Each door of a steel cabinet stands and turns on one of these. It drops from above into a rail made of 20 mm high tube with 1 mm walls, through 5.5 mm holes in the top and bottom walls, which paint closes to about 5.36 mm. Taking the rail's top face as datum, the door's underside must ride at 3 mm, on a loose nylon ring 1 mm thick with a 5.3 mm bore and 10 mm outside diameter.

The door's bottom is 1.8 mm of steel with the same size of hole, and there is free room above it. The buyer lowers the door on and then stands it upright, so it mustn't slip off meanwhile. The door weighs about 3 kg; if forced past its stop it pushes sideways with 460 N. Nothing may stick out below the rail. The yearly need is 40,000.

The pin needs a shoulder to stand on, and at 40,000 a year upsetting one from wire wastes less steel than turning it. I make it in C10C cold-heading steel, 5 mm in diameter, with the collar formed in one blow, then zinc plate it.

The collar is 9 mm across and 2 mm high. With the 1 mm ring on top, that sets the door at 3 mm. Below the collar the shank is 20 mm long, so it passes both walls and ends flush with the rail's underside. Two walls 19 mm apart hold it upright without a press fit.

Above the ring, 9 mm of pin stands inside the door, enough to keep the door on while it is tilted up. At 460 N, acting 4.4 mm above the middle of the top wall, the shank bends at about 165 MPa. The ends have 0.5 mm chamfers so they find their holes.

The part in OpenSCAD (millimetres):

```openscad
// Lower pin. Stands on its collar, through both walls of the rail.

$fn = 96;

GAP = 3;  // round the doors
RAIL_H = 20;
PIN_D = 5;
RING_T = 1;
PIN_COLLAR_D = 9;
PIN_EDGE = 0.5;
PIN_UP = 9;

module collar() {
    h = GAP - RING_T;
    rotate_extrude()
        intersection() {
            offset(r = PIN_EDGE)
                offset(delta = -PIN_EDGE)
                    translate([-PIN_COLLAR_D / 2, 0])
                        square([PIN_COLLAR_D, h]);
            square([PIN_COLLAR_D, h]);
        }
}

module pin() {
    h = RAIL_H + GAP + PIN_UP;
    translate([0, 0, -RAIL_H])
        hull() {
            cylinder(d = PIN_D - 2 * PIN_EDGE, h = h);
            translate([0, 0, PIN_EDGE])
                cylinder(d = PIN_D, h = h - 2 * PIN_EDGE);
        }
}

union() {
    pin();
    collar();
}
```
